Requirements for the side walls of a hydraulic oil tank in a forklift truck; a bottom and a top plate will be welded on.

- The two lift cylinders draw 9.3 L between lowest and highest lift. The suction mouth is about 30 mm above the tank's floor and must stay covered, with oil in reserve.
- Room, from the tank's vertical axis: the plate under the tank ends 155 mm ahead, the battery stands 173 mm behind, and the pump is 215 mm to one side. The top plate may lie at most 440 mm above the bay's floor.
- A G1/2 drain socket, 30 mm outside, is welded to the side away from the pump, 75 mm ahead of the axis and near the bottom.
- No pressure but the oil's own. The truck shakes on yard roads.

The maker builds 20 trucks a year.

Four plates would need four long oil-tight seams. A length of box tube would have none to weld, but 279.4 × 304.8 mm isn't a stock size, and 20 short lengths a year don't pay for a rolling. So I fold two channels from 4.76 mm S355MC sheet, which bears the drawn inside radius of one wall thickness, and butt-weld them in the middle of the front and rear sides. That makes two oil-tight seams, both clear of the drain, and a shell of 279.4 × 304.8 mm. Its front lies 139.7 mm from the axis, which leaves 15 mm of the plate under it for the bottom's rim.

At 360 mm high it holds 269.9 × 295.3 × 360 mm, about 28.7 L. A full lift lowers the oil by 9.3 L over 797 cm², or 117 mm, so the suction mouth stays well covered. With both end plates it remains under the 440 mm limit.

The wall is thicker than the oil's weight asks for, but it takes the welds of the plates and the drain socket without burning through. The only hole is 19 mm wide, centred 21.7 mm above the lower edge. The 30 mm socket covers it, with about 7 mm of wall left below for its weld. The tank is painted outside after welding.

The part in build123d (millimetres):

```python
"""Tank shell."""

from functools import cache
from build123d import *

T5 = 4.76
T6 = 6.35
UP = (0, 0, 1)
NEAR = (0, -1, 0)
CUT = Mode.SUBTRACT
TANK_L = 279.4
TANK_W = 304.8
TANK_H = 360
DRAIN_AT = (-75, TANK_W / 2, 28)


def box_section(w, h, wall):
    with BuildSketch() as sketch:
        RectangleRounded(w, h, 2 * wall)
        RectangleRounded(w - 2 * wall, h - 2 * wall, wall, mode=CUT)
    return sketch.sketch


def holes(points, way, d, depth):
    with Locations(*(Plane(p, z_dir=way) for p in points)):
        Cylinder(d / 2, depth, align=(Align.CENTER, Align.CENTER, Align.MIN), mode=CUT)


def flat(sketch, z, t, mode=Mode.ADD):
    """A sketch in (x, y), from z upward."""
    extrude(Plane.XY.offset(z) * sketch, amount=t, dir=UP, mode=mode)


@cache
def make_tank_shell():
    with BuildPart() as shell:
        flat(box_section(TANK_L, TANK_W, T5), T6, TANK_H)
        holes([DRAIN_AT], NEAR, 19, T5)
    return shell.part


result = make_tank_shell()
```
